A small quadcopter's circuit board stands on four spacers, which also pass the pull of its screws, about 40 N each, down onto the arms. Take z = 0 on the ledge inside an arm's hole: the ledge is open to 6.2 mm, the bore above it is 7.9 mm wide at the ledge and 8 mm at its mouth, 4.3 mm up, and the board's underside lies at z = 8. A fixed boss, 4.4 mm across, stands in the middle up to z = 6.8 and takes the 2.2 mm screw, and a shoulder round it, 6 mm across, ends 0.2 mm below the ledge; pupils drop the spacer in by hand, and the year's need is 40,000.

The clamp must reach the ledge and nothing else, so the spacer is a sleeve over the boss. Its 4.6 mm bore ends under a 1 mm cap, 0.2 mm above the boss, and a 2.5 mm hole lets the screw through.

A 7.7 mm foot centres it in the arm's bore and reaches over the 6.2 mm opening. With its edge bevelled by 0.3 mm, the foot bears on a ring from 6.2 to 7.1 mm, just under 9 mm², so 40 N presses with about 5 MPa. Above the foot the sleeve narrows to 6.2 mm, which leaves a wall of about 0.75 mm.

It is moulded in PA6 in a plain two-plate mould, whose core forms the bore and the screw's hole. One side of the foot is cut flat, 3.2 mm from the axis. The gate sits there, so its stub stays clear of the arm's bore and the sleeve drops in without trimming.

The part in FreeCAD (millimetres):

```python
"""Board post."""

import math

import FreeCAD as App
import Part
from FreeCAD import Vector

DRAFT = 0.5
LEAD_IN = 0.3
BEAM_H = 9.8
WAIST_H = 1.2
BORE_DEPTH = (BEAM_H - WAIST_H) / 2
ROOT_R = 0.25  # the inside corner over the foot, and the outer edge of the top
FLOOR = 1.2
POST_TOP = 14.7
BOSS_D = 4.4  # inside the board post
POST_D = 6.2
POST_FOOT = (7.7, 1.1)  # diameter and height
POST_GATE_FLAT = 3.2  # from the axis; the gate's vestige stands on it, within the 0.76 that is left to the arm's bore
POST_CAP = 1
POST_PLAY = 0.2  # round the hub's boss
BOARD_HOLE = 2.5
WAIST_TOP = FLOOR + BORE_DEPTH + WAIST_H


def lean(height, angle=DRAFT):
    """How far a drafted face leans over that height."""
    return height * math.tan(math.radians(angle))


def post_room():
    """The post's bore for the hub's boss, and the screw's hole through its cap."""
    height, bore, hole = POST_TOP - WAIST_TOP, (BOSS_D + POST_PLAY) / 2, BOARD_HOLE / 2
    mouth = bore + lean(height - POST_CAP)
    lead_in = Part.makeCone(mouth + LEAD_IN, mouth, LEAD_IN)
    room = Part.makeCone(mouth, bore, height - POST_CAP - LEAD_IN, Vector(0, 0, LEAD_IN))
    screw = Part.makeCone(hole + lean(POST_CAP), hole, POST_CAP, Vector(0, 0, height - POST_CAP))
    return lead_in.multiFuse([room, screw]).removeSplitter()


def make_board_post():
    height, post, (foot_d, foot_h) = POST_TOP - WAIST_TOP, POST_D / 2, POST_FOOT
    foot, tip = foot_d / 2, post - lean(height - foot_h)
    lead_in = Part.makeCone(foot - LEAD_IN, foot, LEAD_IN)
    flange = Part.makeCone(foot, foot - lean(foot_h), foot_h - LEAD_IN, Vector(0, 0, LEAD_IN))
    tube = Part.makeCone(post, tip, height - foot_h, Vector(0, 0, foot_h))
    sleeve = lead_in.multiFuse([flange, tube]).removeSplitter()
    rounded = [
        e for e in sleeve.Edges
        if isinstance(e.Curve, Part.Circle)
        and (abs(e.Curve.Radius - post) < 1e-6 or abs(e.Curve.Radius - tip) < 1e-6)
    ]
    sleeve = sleeve.makeFillet(ROOT_R, rounded)
    gate = Part.makeBox(foot, 2 * foot_d, height + 2, Vector(POST_GATE_FLAT, -foot_d, -1))
    return sleeve.cut(gate).cut(post_room())


result = make_board_post()
Part.show(result)
```
